Design the raised front cover of a rack power strip, which carries two circuit breakers and anchors the supply cord; 3,000 are needed a year. From the supply end, the raised part runs to 168 mm. Its face lies 75 mm above the case's back, and the next cover's face lies at 44 mm, with a slot of 10.6 × 1.8 mm at 167.4 mm to locate this part. The side walls are 42 mm apart inside, with M3 screws 6.5 mm below the face at 14 and 161 mm. The left screw at 161 mm also earths this part, through a toothed washer under its head. The breakers centre on 63.1 and 128.3 mm and hang on M3 screws 19.2 mm apart across and 42.2 mm along. Their bezels, 32 mm long, reach from the centreline to 19.2 mm right of it. The cord's bushing, centred at 22 mm, snaps into a 22.2 mm round hole with flats 19.6 mm apart along the strip, and pulls outward with 156 N.

The cord pull settles the thickness. I estimate that 1.2 mm DC01 steel first yields at the hole's rim near 183 N. By thickness squared, 1 mm would yield near 127 N, below the 156 N asked. The hole's two flats keep the bushing from turning.

The far end folds down as a step wall, which closes the height to the lower cover without another part. Its 10 mm tongue stands in that cover's slot.

The bezels reach 19.2 mm from the centreline, while the flat face ends at 18.6 mm. Their windows therefore run out through the right-hand bend, which avoids a sliver of curved sheet.

Lips 11 mm deep carry four extruded M3 threads for the case screws, and the eight breaker screws are countersunk flush. The part is punched, folded and powder coated, with notches where the step wall meets the lips. The four M3 threads must be masked from the powder: it would insulate the left one at 161 mm, which earths the cover.

The model, in OpenSCAD:

```openscad
// Breaker cover.

$fn = 96;

T = 1;
BOX_T = 1.2;  // the breaker cover is thicker: it carries cord and breakers
BEND_R = 1;
WIDTH = 44;
// depth at the outlets, depth and length of the breaker box
LOW = 44;
HIGH = 75;
BOX_L = 168;
PLAY = 0.2;  // between a cover and a wall
COVER_W = WIDTH - 2 * (T + PLAY);
LIP = 11;
SEAM = 0.3;
END_GAP = 0.6;
RELIEF = 2.5;
END_W = WIDTH - 2 * (T + SEAM);
// the box's far wall
STEP_H = HIGH - LOW - END_GAP;
STEP_W = COVER_W - 2 * (BOX_T + SEAM);
TONGUE_W = 10;
TONGUE_H = 2.5;
SCREW_D = 3;
SCREW_DOWN = 6.5;
SINK_D = 5.5;
SINK_HOLE = 4.2;
COLLAR_H = 1.1;  // extruded and tapped M3
BREAKERS = [63.1, 128.3];
POLE = 19.2;
BREAKER_HOLES = 42.2;
BEZEL_L = 32;
BEZEL_PLAY = 0.3;
BREAKER_SCREWS = [for (x = [-1, 1], y = [-1, 1]) [x * POLE / 2, y * BREAKER_HOLES / 2]];
CORD_Y = 22;
BUSH_HOLE = 22.2;
BUSH_FLATS = 19.6;
END_SCREW = 14;
BOX_SCREWS = [END_SCREW, BOX_L - 7];
EPS = 0.01;

// A section centred on x, between two heights, with both top corners rounded
module channel_section(width, top, bottom, r) {
    hull() {
        for (side = [-1, 1])
            translate([side * (width / 2 - r), top - r]) circle(r);
        translate([-width / 2, bottom]) square([width, top - r - bottom]);
    }
}

// A section from 0 to length, between two heights, with the far top corner rounded
module fold_section(length, top, bottom, r) {
    hull() {
        translate([length - r, top - r]) circle(r);
        translate([0, bottom]) square([length, top - r - bottom]);
        translate([0, bottom]) square([length - r, top - bottom]);
    }
}

// A channel with its face on z = 0
module channel() {
    translate([0, BOX_L, 0])
        rotate([90, 0, 0])
            linear_extrude(BOX_L)
                difference() {
                    channel_section(COVER_W, 0, -LIP, BEND_R + BOX_T);
                    channel_section(COVER_W - 2 * BOX_T, -BOX_T, -LIP - EPS, BEND_R);
                }
}

// Tapped collars in its lips
module collars() {
    for (side = [-1, 1], y = BOX_SCREWS)
        translate([side * (COVER_W - BOX_T) / 2, y, -SCREW_DOWN])
            rotate([0, -side * 90, 0])
                cylinder(h = BOX_T / 2 + COLLAR_H, d = SCREW_D + BOX_T);
}

module screw_holes() {
    for (y = BOX_SCREWS)
        translate([0, y, -SCREW_DOWN])
            rotate([0, 90, 0])
                cylinder(h = WIDTH, d = SCREW_D, center = true);
}

module relief() {
    translate([-WIDTH / 2, BOX_L - RELIEF, -RELIEF])
        cube([WIDTH, 2 * RELIEF, RELIEF + EPS]);
}

// The step wall, folded down between the lips
module fold() {
    rotate([90, 0, 90])
        linear_extrude(COVER_W - 2 * RELIEF, center = true)
            difference() {
                fold_section(BOX_L, 0, -STEP_H, BEND_R + BOX_T);
                translate([-EPS, 0])
                    fold_section(BOX_L - BOX_T + EPS, -BOX_T, -STEP_H - EPS, BEND_R);
            }
}

module step() {
    translate([0, BOX_L, -STEP_H])
        rotate([90, 0, 0])
            linear_extrude(BOX_T)
                for (part = [
                    [END_W, 0, STEP_H - LIP - SEAM],
                    [STEP_W, 0, STEP_H - RELIEF],
                    [TONGUE_W, -TONGUE_H, TONGUE_H]
                ])
                    translate([-part[0] / 2, part[1]])
                        square([part[0], part[2] - part[1]]);
}

// The rockers' windows run out through the right bend
module windows() {
    for (y = BREAKERS)
        translate([-BEZEL_PLAY, y - BEZEL_L / 2 - BEZEL_PLAY, -RELIEF])
            cube([WIDTH, BEZEL_L + 2 * BEZEL_PLAY, RELIEF + EPS]);
}

module countersunk_hole() {
    translate([0, 0, -BOX_T - EPS])
        cylinder(h = BOX_T + 2 * EPS, d = SINK_HOLE);
    translate([0, 0, -SINK_D / 2])
        cylinder(h = SINK_D / 2 + EPS, r1 = 0, r2 = SINK_D / 2 + EPS);
}

module bush() {
    translate([0, CORD_Y, -BOX_T - EPS])
        linear_extrude(BOX_T + 2 * EPS)
            intersection() {
                circle(d = BUSH_HOLE);
                square([2 * BUSH_HOLE, BUSH_FLATS], center = true);
            }
}

module breaker_cover() {
    difference() {
        union() {
            difference() {
                union() {
                    channel();
                    collars();
                }
                screw_holes();
                relief();
            }
            fold();
            step();
        }
        windows();
        for (y = BREAKERS, screw = BREAKER_SCREWS)
            translate([screw[0], y + screw[1], 0]) countersunk_hole();
        bush();
    }
}

breaker_cover();
```
